Please design the floor of a 700 kg, 12 kV breaker panel, 1,415 mm deep, for dry rooms. Positions are (x, y) in mm from the panel's centre and front. The top face is 37 above ground, between side walls at x ±397.5; front posts, 25 deep, stand beyond x ±335. The walls take 6 mm rivets 16 above ground, at y 88 and 1,288 on the left and at y 112 and 1,312 on the right; at the other side's two places, each flange needs 12.5 mm holes to clear the next panel's rivet heads.

Two channels under it take bolts in 14 mm holes at (±362, 180) and (±362, 1,230). Six single-core cables of 38 mm rise at y 915, x ±33, ±177 and ±243, through a separate plate of 660 × 240 centred on (0, 945), with M8 screws at x ±315. It carries a heater, M6 at (±80, 300); arresters, M8 at (0, 1,120) and (±210, 1,120); the earth bar, M12 at (0, 1,335), screwed into a DIN 929 weld nut under the sheet. Earth leads run along x ±365. Station cables may enter at (−360, 235), (−360, 290) and (−290, 1,280).

Our punch takes 1,250 mm width. Yearly need: 800.

The floor is a shallow tray turned upside down: 2.5 mm galvanised sheet with all four edges folded down 37 mm to the channels, and the front corners notched round the posts. Its blank is under 870 mm wide, so it can be punched. Three pressed ribs, 600 mm long and 4 mm high, stiffen the flat. Rivets join it to the side walls.

All six cables pass one opening of 590 × 200 mm. Their phase currents cancel there, while a steel hole round a single core would heat. The opening leaves the cable plate a seat 35 mm wide at the ends and 20 mm along the sides.

M6 and M8 threads are drawn into collars. That lengthens them from 2.5 to 4 mm, which gives M6 four turns without inserts. The three station entries are 32 mm knockouts, closed until they are needed. Seven small bridges, raised from the sheet, take ties for the earth leads and the heater's wires.

The sheet stands 34.5 mm clear of the channels. An M12 foundation bolt tightened to 80 N m pulls 80 / (0.2 × 0.012) = 33 kN, but the sheet alone gives way at about 4π × 250 × 2.5² / 4 = 5 kN. So a steel sleeve, 25 mm outside, 14 mm bore and 34.5 mm long, is welded under the sheet at each bolt. It takes the pull down to the channel at about 100 N/mm², well within mild steel. Each bolt has a washer under its head, and the welds are touched up with zinc paint. The earth bar's hole is 15 mm, because the 14.8 mm spigot of the weld nut can't enter the 13.5 mm that is usual for an M12 screw.

CAD program (build123d, mm):

```python
"""Floor."""

from math import dist, radians, tan
from build123d import *

FRAME_T = 2.5
COLLAR = 1.5
TIE_BRIDGE, RIB = (30, 6, 5), (12, 4)
PEG, KNOCKOUT = (10, 1.5), (32, 2)  # half-shears: across, high
WIDTH = 800
DEPTH = 1415
HALF = WIDTH / 2
INNER = HALF - FRAME_T
WEB = INNER - 2 * FRAME_T  # cross sheets are flat up to here
POST_X, POST_LIP = 335, 30
FLOOR_Z = 37
STATION_ENTRIES = [(-360, 235), (-360, 290), (-290, 1280)]  # knockouts in the floor, for the glands of two control cables and of the earth
STAGGER = 12
RIVETS = {"floor": [(100, 16, "y"), (1300, 16, "y")], "deck": [(100, 758, "y"), (590, 758, "y")],
          "wall": [(679, 900, "z"), (679, 1660, "z")], "bus": [(800, 1206, "y"), (1292, 1780, "z")],
          "box": [(100, 1612, "y"), (357, 2050, "z")]}
DUCT_X = -365
TRUNK_Z, RISER_X = 1905, -300  # behind the instrument door
EARTH_TIES = {DUCT_X: (760, 1130), -DUCT_X: (470, 790, 1130)}
LEAD_SLOT = (0, 1250)
CONDUIT_X = -60
TIES = {"box back": {"x": [(x, z) for x in (-290, -115, 110) for z in (1700, 1900)]},
        "box floor": {"x": [(-250, 250), (50, 250)], "y": [(RISER_X, 70)]},
        "stiffener": {"x": [(x, TRUNK_Z) for x in (-140, 0, 140)], "z": [(RISER_X, TRUNK_Z - 80)]},
        "deck": {"y": [(DUCT_X, y) for y in (280, 440, 590)]},
        "floor": {"x": [(-280, 150), (-160, 300)], "y": [(x, y) for x, ys in EARTH_TIES.items() for y in ys]},
        "metering floor": {"y": [(-DUCT_X, y) for y in EARTH_TIES[-DUCT_X]]},
        "wall": {"x": [(-290, 900), (-105, 900), (105, 900)], "z": [(DUCT_X, 940), (DUCT_X, 1130)]},
        "partition": {"y": [(DUCT_X, y) for y in (800, 1000, 1200)]},
        "partition back": {"x": [(x, 1275) for x in (-280, -70, 140)]},
        "housing": {"x": [(-110, 1180), (10, 1180), (65, 1180)], "z": [(CONDUIT_X, z) for z in (1110, 1250, 1370)]},
        "carrier": {"x": [(-150, 930), (110, 930)], "z": [(CONDUIT_X, z) for z in (1000, 1190, 1370)]}}
PHASES = (-210, 0, 210)
GLAND_Y, GLAND_SCREWS, GLAND_PLATE = 945, (-315, 315), (660, 240)
EARTH_BAR_Y, WELD_NUT_HOLE = 1335, 15  # DIN 929 M12: its spigot is 14.8
HEATER_AT = (0, 300)
HEATER_SCREWS = [(-80, 0), (80, 0)]
ARRESTER_Y = 1120
ROD_X = 300
ROD_Y = 681
ROD_SPIGOT = (8, 8)
RAIL_PEGS = [(275, 60), (275, 600)]
BRUSH_Y = 350
BRUSH_BOSS = (24, 27)
BRUSH_SCREWS = [(-45, 0), (45, 0)]
BRUSH_TIES = {"deck": [(220, BRUSH_Y)], "floor": [(0, 750), (0, 1090)]}
CUT = Mode.SUBTRACT
X = [1, 0, 0]
Y = [0, 1, 0]
Z = [0, 0, 1]


def outline(points):
    """A polygon; a third number rounds that corner."""
    turn = sum(a[0] * b[1] - b[0] * a[1] for a, b in zip(points, [*points[1:], points[0]]))
    with BuildSketch(mode=Mode.PRIVATE) as sketch:
        Polygon(*[p[:2] for p in (points if turn > 0 else points[::-1])], align=None)
        for radius in sorted({p[2] for p in points if len(p) > 2}):
            corners = [p[:2] for p in points if p[2:] == (radius,)]
            fillet([v for v in sketch.vertices() if any(dist((v.X, v.Y), c) < 0.001 for c in corners)], radius)
    return sketch.sketch


def push(sketch, axis, start, end, mode=Mode.ADD):
    """Extrudes a sketch along an axis, from start to end."""
    low, high = sorted((start, end))
    plane = {"X": Plane.YZ.offset(low), "Y": Plane.XZ.offset(-high), "Z": Plane.XY.offset(low)}[axis]
    extrude(plane * sketch, high - low, dir=plane.z_dir, mode=mode)


def prism(axis, start, end, points, mode=Mode.ADD):
    push(outline(points), axis, start, end, mode)


def fold(axis, start, end, path, t):
    """Folded sheet: the path is one of its faces, the metal lies to the left, the inside radius is one thickness."""
    ways = [((b[0] - a[0]) / dist(a, b), (b[1] - a[1]) / dist(a, b)) for a, b in zip(path, path[1:])]
    near, far = [], []
    for point, a, b in zip(path, [ways[0], *ways], [*ways, ways[-1]]):
        turn, mitre = a[0] * b[1] - a[1] * b[0], t / (1 + a[0] * b[0] + a[1] * b[1])
        radii = [(), ()] if a is b else [(2 * t,), (t,)] if turn > 0 else [(t,), (2 * t,)]
        near.append((*point, *radii[0]))
        far.append((point[0] - (a[1] + b[1]) * mitre, point[1] + (a[0] + b[0]) * mitre, *radii[1]))
    prism(axis, start, end, near + far[::-1])


def fold_both(axis, start, end, path, t):
    """The same fold on the right and on the left."""
    fold(axis, start, end, path, t)
    fold(axis, start, end, [(-x, v) for x, v in path[::-1]], t)


def rounds(axis, start, end, d, points=((0, 0),), mode=Mode.ADD):
    with BuildSketch(mode=Mode.PRIVATE) as sketch:
        with Locations(*points):
            Circle(d / 2)
    push(sketch.sketch, axis, start, end, mode)


def holes(axis, start, end, d, points=((0, 0),)):
    rounds(axis, start, end, d, points, CUT)


def pads(axis, start, end, size, points=((0, 0),), radius=0, mode=Mode.ADD):
    with BuildSketch(mode=Mode.PRIVATE) as sketch:
        with Locations(*points):
            RectangleRounded(*size, radius) if radius else Rectangle(*size)
    push(sketch.sketch, axis, start, end, mode)


def collars(axis, face, way, d, points, t=FRAME_T):
    """Collars drawn out of that face of the sheet: they lengthen a thread, or round the edge for a cable."""
    rounds(axis, face, face + way * COLLAR, d + t, points)
    holes(axis, face - way * t, face + way * COLLAR, d, points)


def spot(axis, along, point):
    return [*point[:"XYZ".index(axis)], along, *point["XYZ".index(axis):]]


def formed(shape, axis, face, way, t, points, along=X, hollow=None):
    """Forms that rise from that face of the sheet; the hollow behind each is the same shape, one thickness lower."""
    for level, solid, mode in ((face, shape, Mode.ADD), (face - way * t, hollow or shape, CUT)):
        add([Plane(spot(axis, level, point), x_dir=along, z_dir=spot(axis, way, (0, 0))) * solid for point in points], mode=mode)


def emboss(length, width, height, radius):
    with BuildPart(mode=Mode.PRIVATE) as form:
        with BuildSketch():
            foot = length + 2 * height, width + 2 * height
            Circle(foot[0] / 2) if length == width else RectangleRounded(*foot, radius + height)
        extrude(amount=height, taper=45)
    return form.part


def rib(length):
    return emboss(length, *RIB, 2)


def half_shears(face, form, points):
    """Pegs or knockouts, pushed up from that face of a level sheet."""
    d, high = form
    rounds("Z", face, face + high, d, points)
    holes("Z", face - FRAME_T, face - FRAME_T + high, d, points)


def bridge(side, t):
    """The outside (1) or the underside (-1) of a tie bridge."""
    length, width, height = TIE_BRIDGE
    half = (length + side * t * tan(radians(22.5))) / 2
    with BuildPart(mode=Mode.PRIVATE) as form:
        prism("Y", -width / 2, width / 2, [(-half, 0), (half, 0), (half - height, height), (height - half, height)])
    return form.part


def tie_bridges(sheet, axis, face, way, t=FRAME_T):
    for run, points in TIES[sheet].items():
        formed(bridge(1, t), axis, face, way, t, points, {"x": X, "y": Y, "z": Z}[run], bridge(-1, t))


def windows(axis, start, end, size, points=((0, 0),), radius=0):
    pads(axis, start, end, size, points, radius, CUT)


def block(xs, ys, zs, mode=Mode.ADD):
    prism("Z", *zs, [(xs[0], ys[0]), (xs[1], ys[0]), (xs[1], ys[1]), (xs[0], ys[1])], mode)


def rivet_points(sheets, side):
    """Rivets of those sheets in the right (1) or left (-1) side."""
    return [(y + side * STAGGER * (way == "y"), z + side * STAGGER * (way == "z")) for sheet in sheets for y, z, way in RIVETS[sheet]]


def rivet_holes(sheet):
    for side in (-1, 1):
        holes("X", side * WEB, side * HALF, 6.2, rivet_points([sheet], side))
        holes("X", side * WEB, side * HALF, 12.5, rivet_points([sheet], -side))


def clear_posts(zs):
    """Notches that pass the front posts."""
    for side in (-1, 1):
        block((side * (POST_X - 0.5), side * HALF), (-1, POST_LIP + 4), zs, CUT)


def rod_holes(top, rod):
    holes("Z", top - FRAME_T, top, rod, [(-ROD_X, ROD_Y), (ROD_X, ROD_Y)])


def truck_floor(top, ties, along):
    """Pegs that locate the rails, and the seat of the truck's earthing contact, with a pair of slots to each tie of its lead."""
    half_shears(top, PEG, [(side * x, y) for side in (-1, 1) for x, y in RAIL_PEGS])
    holes("Z", top - FRAME_T, top, BRUSH_BOSS[0] + 2, [(0, BRUSH_Y)])
    collars("Z", top - FRAME_T, -1, 8, [(u, BRUSH_Y + v) for u, v in BRUSH_SCREWS])
    windows("Z", top - FRAME_T, top, (10, 3) if along == X else (3, 10), [(x + s * along[1], y + s * along[0]) for x, y in ties for s in (-6, 6)])


cables = True

with BuildPart() as part:
    under = FLOOR_Z - FRAME_T
    fold("X", -WEB, WEB, [(DEPTH - 5, 0), (DEPTH - 5, FLOOR_Z), (0, FLOOR_Z), (0, 0)], FRAME_T)
    fold_both("Y", POST_LIP + 4, DEPTH - 12, [(INNER, 0), (INNER, FLOOR_Z), (WEB - 10, FLOOR_Z)], FRAME_T)
    clear_posts((0, FLOOR_Z))
    rivet_holes("floor")
    holes("Z", under, FLOOR_Z, WELD_NUT_HOLE, [(0, EARTH_BAR_Y)])
    half_shears(FLOOR_Z, KNOCKOUT, STATION_ENTRIES)
    foundation_bolts = [(x, y) for x in (-362, 362) for y in (180, 1230)]
    rounds("Z", 0, under, 25, foundation_bolts)  # steel sleeves, welded under the sheet, take the bolts' pull to the channels
    holes("Z", 0, FLOOR_Z, 14, foundation_bolts)
    formed(rib(600), "Z", FLOOR_Z, 1, FRAME_T, [(0, y) for y in ((480, 680, 1180) if cables else (820, 1000, 1180))])
    if cables:
        windows("Z", 0, FLOOR_Z, (GLAND_PLATE[0] - 70, GLAND_PLATE[1] - 40), [(0, GLAND_Y)], 6)
        collars("Z", under, -1, 6, [(HEATER_AT[0] + u, HEATER_AT[1] + v) for u, v in HEATER_SCREWS])
        collars("Z", under, -1, 8, [(x, ARRESTER_Y) for x in PHASES] + [(x, GLAND_Y) for x in GLAND_SCREWS])
        tie_bridges("floor", "Z", FLOOR_Z, 1)
    else:
        rod_holes(FLOOR_Z, ROD_SPIGOT[0] + 0.3)
        truck_floor(FLOOR_Z, BRUSH_TIES["floor"], Y)
        windows("Z", under, FLOOR_Z, (26, 90), [LEAD_SLOT])
        tie_bridges("metering floor", "Z", FLOOR_Z, 1)

result = part.part
```
